At the elbow of a robot arm, one body must join the upper-arm tube to the drive that swings the forearm. Take the joint's axis, and heights along it from the seam. The drive cartridge has a 138 mm flange ending at 13 mm, a 117 mm pilot, and on a 127 mm circle twelve holes for M4 screws and two for 4 mm dowels. The dowels are pressed into the body, at 0 and 150° from the tube's direction. A round board of 102 mm diameter sits at its rear, at 170 mm. A domed cover, 128 mm across, begins at 162 mm and slips over a 119 mm rim. Three M3 screws hold it there, at 166 mm and at 60, 180 and 300°, and an O-ring on the rim's end seals it. The aluminium tube, 90 mm outside, arrives square to the axis at height 88 mm. It ends 76 mm from the axis and has six M6 threads 94 mm from it. The drive's peak of 484 N m goes into the tube, together with the cables. The body hangs 845 mm from the shoulder, whose drive has no torque to spare. 120 a year, in a dusty hall.

Low mass comes first here, since each kilogram costs the shoulder 8.3 N m. The body is cast in A356 round a single sand core, then machined at its three ends and painted.

The barrel's wall is about 4.5 mm. It thickens at the mouth, where a 117 mm bore takes the pilot and the M4 threads need metal.

The neck holds the tube in a socket 36 mm deep and 90.5 mm wide. The 0.25 mm gap all round is filled with epoxy and takes up the tolerance of drawn tube. A ledge with an 82 mm bore stops the tube and lets the cables through. At 484 N m the pressure at the socket's ends peaks near 25 MPa. Six countersunk M6 screws secure the bond.

Around the neck's hollow the wall is 6 mm, which bends at about 8 MPa. A 14 mm fillet leads the load from barrel to neck.

The model, in FreeCAD:

```python
"""J3 housing."""

import math
import FreeCAD as App
import Part
from FreeCAD import Vector

J3_SEAM = 112
UPPER_ARM_OFFSET = 200
RIM_STEP, RIM_LENGTH, RIM_SCREW_Z, RIM_PLAY = 4.5, 10, 4, 0.3  # the spigot under each cap
UPPER_TUBE_D = 90
ELBOW_NECK = 112
TUBE_SOCKET, TUBE_GAP = 36, 0.25  # epoxy fills the gap, which takes drawn tube to EN 754-7; it cures in a jig
PITCH = {2.5: 0.45, 3: 0.5, 4: 0.7, 5: 0.8, 6: 1, 8: 1.25, 10: 1.5, 12: 1.75}
CLEARANCE = {2.5: 2.9, 3: 3.4, 4: 4.5, 5: 5.5, 6: 6.6, 8: 9, 10: 11, 12: 13.5}  # ISO 273, medium
SUNK_HEAD = 2.24  # ISO 10642: head over thread

# J3 drive
cord, groove_w = 1.5, 2  # O-rings are greased, and squeezed by 15 to 25%
od, flange_t, flange_pcd, flange_screw, flange_dowel = 138, 13, 127, (4, 16, 12), (4, 10)
case_d, collar, rim = 117, 12, 128
rim_bore = rim - 4 * RIM_STEP
rim_seal_d = round(rim - 2 * RIM_STEP + RIM_PLAY - 1.75 * cord, 1)
FLANGE_DOWELS = (0, 150)  # degrees: a drive fits its housing one way

# A barrel along z round the drive, and a neck along x that takes a tube. Rows are (diameter, place).
wall, blend, nose = 4.5, 14, 5
z_neck = UPPER_ARM_OFFSET - J3_SEAM
barrel = [(138, flange_t), (140, 70), (136, 125), (128, 162)]
neck = [(122, 0), (118, 70), (110, ELBOW_NECK)]
neck_room = [(110, 0), (106, 62)]
z_rim, reach = barrel[-1][1], neck[-1][1]
TUBE_SCREW = (6, 16, 6, 10)  # thread, length, count, grip

ORIGIN, Z = Vector(0, 0, 0), Vector(0, 0, 1)
ALONG_X = App.Rotation(Vector(1, 0, 1), 180)  # swaps x and z
neck_axis = App.Placement(Vector(0, 0, z_neck), ALONG_X)
mouth = App.Placement(Vector(reach, 0, z_neck), ALONG_X)


def tan(degrees):
    return math.tan(math.radians(degrees))


def profile(*corners):
    """The half section of a turned piece, from corners (diameter, z)."""
    points = [Vector(d / 2, 0, z) for d, z in corners]
    return Part.Face(Part.makePolygon(points + points[:1]))


def flowing(rows):
    """A half section whose outside flows through rows (diameter, z), and which closes over the axis."""
    points = [Vector(d / 2, 0, z) for d, z in rows]
    curve = Part.BSplineCurve()
    curve.interpolate(points)
    back = Part.makePolygon([points[-1], Vector(0, 0, rows[-1][1]), Vector(0, 0, rows[0][1]), points[0]])
    return Part.Face(Part.Wire([curve.toShape()] + back.Edges))


def turned(section):
    return section.revolve(ORIGIN, Z, 360)


def circle_of(pcd, count, z, start=0):
    """Places on a bolt circle; each looks out of the front face, toward -z."""
    seat = App.Placement(Vector(pcd / 2, 0, z), App.Rotation(Vector(1, 0, 0), 180))
    return [App.Placement(ORIGIN, App.Rotation(Z, start + 360 * k / count)) * seat for k in range(count)]


def around(d, count, z, start=0):
    """Places round a cylinder, each looking outward."""
    seat = App.Placement(Vector(d / 2, 0, z), App.Rotation(Vector(0, 1, 0), 90))
    return [App.Placement(ORIGIN, App.Rotation(Z, start + 360 * k / count)) * seat for k in range(count)]


def cut(body, places, *corners):
    """Sinks one hole of the given half section at each place."""
    tool = turned(profile(*corners))
    return body.cut([tool.transformed(place.toMatrix()) for place in places])


def drilled(body, places, d, depth, point=False):
    if point:
        return cut(body, places, (0, 0), (d, 0), (d, -depth), (0, -depth - d / 2 * tan(31)))
    return cut(body, places, (0, 0), (d, 0), (d, -depth), (0, -depth))


def tapped(body, places, m, depth):
    """Blind threads; the tap drill goes two and a half pitches further."""
    core, floor = round(m - PITCH[m] + 0.01, 1), depth + 2.5 * PITCH[m]
    return cut(body, places, (0, 0), (m, 0), (m, -depth), (core, -depth), (core, -floor), (0, -floor - core / 2 * tan(31)))


def countersunk(body, seats, m, above, below):
    """Holes for countersunk screws whose heads end at the seats."""
    head, room = SUNK_HEAD * m, math.ceil(4 * SUNK_HEAD * m + 0.4) / 4
    return cut(body, seats, (0, above), (room, above), (room, (room - head) / 2),
               (CLEARANCE[m], (CLEARANCE[m] - head) / 2), (CLEARANCE[m], -below), (0, -below))


def tube_seats():
    """The screws that hold a tube in its socket, in the frame of the socket's mouth."""
    _, _, count, grip = TUBE_SCREW
    return around(UPPER_TUBE_D + 2 * grip, count, -TUBE_SOCKET / 2, 30)


def rim_seats(grip=0):
    return around(rim - 2 * RIM_STEP + 2 * grip, 3, z_rim + RIM_SCREW_Z, 60)


def housing_skin():
    """The outside of a housing as it is cast, between its three machined ends."""
    skin = turned(flowing(barrel)).rotated(ORIGIN, Z, 180)
    skin = skin.fuse(turned(flowing(neck)).transformed(neck_axis.toMatrix())).removeSplitter()
    one, other = [face for face in skin.Faces if not isinstance(face.Surface, Part.Plane)]
    skin = skin.makeFillet(blend, [edge for edge in one.Edges if any(edge.isSame(e) for e in other.Edges)])
    end = max(skin.Faces, key=lambda face: face.CenterOfMass.x)
    return skin.makeFillet(nose, end.Edges)


def barrel_room():
    """The hollow round the drive: the collar that takes the gear case, the wall, and the rim under the cap."""
    z_collar, wide = flange_t + collar, od + 1 - 2 * wall
    rows = [(d - 2 * wall, z) for d, z in barrel[1:-1] if z > z_collar + 12]
    return [(case_d, flange_t), (case_d, z_collar), (wide, z_collar + (wide - case_d) / 2), *rows,
            (max(rim - 2 * wall, rim_bore + 2), z_rim - 10), (rim_bore, z_rim - 4), (rim_bore, z_rim + RIM_LENGTH)]


def neck_hollow():
    """The hollow of the neck, out to its mouth; a tube stops on a ledge."""
    floor, ledge = reach - TUBE_SOCKET, UPPER_TUBE_D - 8
    return [*neck_room, (ledge, floor - 4), (ledge, floor), (socket, floor), (socket, reach)]


socket, spigot, top = UPPER_TUBE_D + 2 * TUBE_GAP, rim - 2 * RIM_STEP, z_rim + RIM_LENGTH
body = housing_skin()
body = body.fuse(turned(profile((0, z_rim), (spigot, z_rim), (spigot, top - groove_w),
                                (rim_seal_d, top - groove_w), (rim_seal_d, top), (0, top)))).removeSplitter()
body = body.cut(turned(profile((0, flange_t), *barrel_room(), (0, top))))
body = cut(body, [neck_axis], (0, 0), *neck_hollow(), (0, reach))
body = cut(body, [App.Placement(Vector(0, 0, flange_t), App.Rotation())],
           (0, 0), (case_d + 2, 0), (case_d - 2, 2), (0, 2))  # lead-in for the O-ring
m, length, count = flange_screw
body = tapped(body, circle_of(flange_pcd, count, flange_t, 180 / count), m, length + m + 1.5 - flange_t)
flange_dowels = [circle_of(flange_pcd, 1, flange_t, angle)[0] for angle in FLANGE_DOWELS]
body = drilled(body, flange_dowels, flange_dowel[0], flange_dowel[1] / 2 + 1, point=True)  # reamed
body = drilled(body, rim_seats(1), 3, RIM_STEP + 2)  # tapped through
body = cut(body, [mouth], (0, 0), (socket + 1, 0), (socket - 1, -1), (0, -1))
body = countersunk(body, [mouth * seat for seat in tube_seats()], TUBE_SCREW[0], 20, 11)

result = body
Part.show(result)
```
